Three valves and their hose unions should come out of a washer's rear as one drawer. Please design its frame. Datum: the rear panel's outer face, the middle, and the height of the valve ports.

- Valves: 26 x 30 mm underneath, 108 g each, at x = -29, 0 and 29, centred 82.5 inside the panel. Their undersides are 13 below port height, with M3 threads at (-8, -8) and (8, 8) from each centre.
- Each valve plugs forward into its own fixed socket, and must be able to shift 0.5 mm each way to find it. Shoulder screws 4 mm thick and 2 long are in stock.
- Unions: M12 x 1, in line with the valves, reached from behind.
- Panel: window x = ±47, from 20 below to 61 above; M4 threads at x = ±55, 3 below and 62 above.
- A bulkhead stands 101.5 inside.

It's a wet bay with salty splashes; 300 a year.

The valves need a floor and the unions a wall, so the frame is one L of 1.52 mm 5052, laser cut, bent once and anodised.

- The floor is 90 mm wide, to pass the 94 mm window, and ends 4.5 mm short of the bulkhead.
- The three valves weigh 3.2 N. At 82.5 mm that bends the 90 mm floor with 264 N mm, or 8 MPa.
- Valve holes are 5 mm for the 4 mm shoulders, which gives 0.5 mm each way. The shoulders are 0.5 mm longer than the sheet is thick, so a valve can also lift a little.
- The face widens to 124 mm to reach the panel's threads. Its screw holes are 5.5 mm for M4, so that the whole drawer can settle to its sockets before it is tightened.
- Three 12.3 mm holes take the unions.
- The bend sits above the window's lower edge, so a slot about 5.5 mm high stays open there.

The model, in OpenSCAD:

```openscad
// Valve bracket. The brief's datum lies at x = 0, y = 403, z = 95; y points to the rear and z up.

$fn = 96;

SIDES = [-1, 1];
CLEAR_5 = 5.5;  // clearance hole
DEPTH = 406;
SHEET = 1.52;
BEND_R = 2;
INSET = 3;
REAR_Y = DEPTH - INSET;
PIVOT_D = 4;
PORT_X = [-29, 0, 29];  // wash, water, vacuum
PORT_Z = 95;
VALVE_Y = 320.5;
VALVE_BELOW = 13;
VALVE_HOLES = [[-8, -8], [8, 8]];
VALVE_FLOAT = 0.5;
BRACKET_W = 90;
BRACKET_Y = 306;
DRAWER_FACE = [-62, 62, 85, 164];  // x0, x1, z0, z1
DRAWER_R = 4;
DRAWER_SCREWS = [for (side = SIDES, z = [92, 157]) [side * 55, z]];
UNION_D = 12;

VALVE_SCREWS = [for (port = PORT_X, p = VALVE_HOLES) [port + p[0], VALVE_Y + p[1]]];
BRACKET_Z = PORT_Z - VALVE_BELOW - SHEET;
DRAWER_Y = REAR_Y + SHEET;
eps = 0.01;

function arc(centre, r, from, to, steps = 24) =
    [for (i = [0 : steps])
        let (a = from + (to - from) * i / steps)
        centre + r * [cos(a), sin(a)]];

module oblong(x0, x1, y0, y1, r = 0) {
    offset(r = r) offset(delta = -r)
        translate([x0, y0]) square([x1 - x0, y1 - y0]);
}

// The section of the bent sheet, in y and z; it runs past the top edge.
module folded() {
    bend = [REAR_Y - BEND_R, BRACKET_Z + SHEET + BEND_R];
    top = DRAWER_FACE[3] + 1;
    polygon(concat(
        [[REAR_Y, top], [DRAWER_Y, top]],
        arc(bend, BEND_R + SHEET, 0, -90),
        [[BRACKET_Y, BRACKET_Z], [BRACKET_Y, BRACKET_Z + SHEET]],
        arc(bend, BEND_R, -90, 0)
    ));
}

// The bracket seen along y: the wide drawer face and the narrower bent sheet.
module front() {
    oblong(DRAWER_FACE[0], DRAWER_FACE[1], DRAWER_FACE[2], DRAWER_FACE[3], DRAWER_R);
    oblong(-BRACKET_W / 2, BRACKET_W / 2, BRACKET_Z - 1, DRAWER_FACE[3]);
}

module drilled_rear(points, d) {
    for (p = points)
        translate([p[0], DRAWER_Y + eps, p[1]])
            rotate([90, 0, 0]) cylinder(d = d, h = SHEET + 2 * eps);
}

module drilled_down(points, d) {
    for (p = points)
        translate([p[0], p[1], BRACKET_Z - eps])
            cylinder(d = d, h = SHEET + 2 * eps);
}

difference() {
    intersection() {
        rotate([90, 0, 90])
            linear_extrude(DRAWER_FACE[1] - DRAWER_FACE[0] + 2, center = true) folded();
        translate([0, DRAWER_Y + 1, 0]) rotate([90, 0, 0])
            linear_extrude(DRAWER_Y - BRACKET_Y + 2) front();
    }
    drilled_rear([for (x = PORT_X) [x, PORT_Z]], UNION_D + 0.3);
    drilled_rear(DRAWER_SCREWS, CLEAR_5);  // wide for M4: the drawer floats to the sockets
    drilled_down(VALVE_SCREWS, PIVOT_D + 2 * VALVE_FLOAT);
}
```
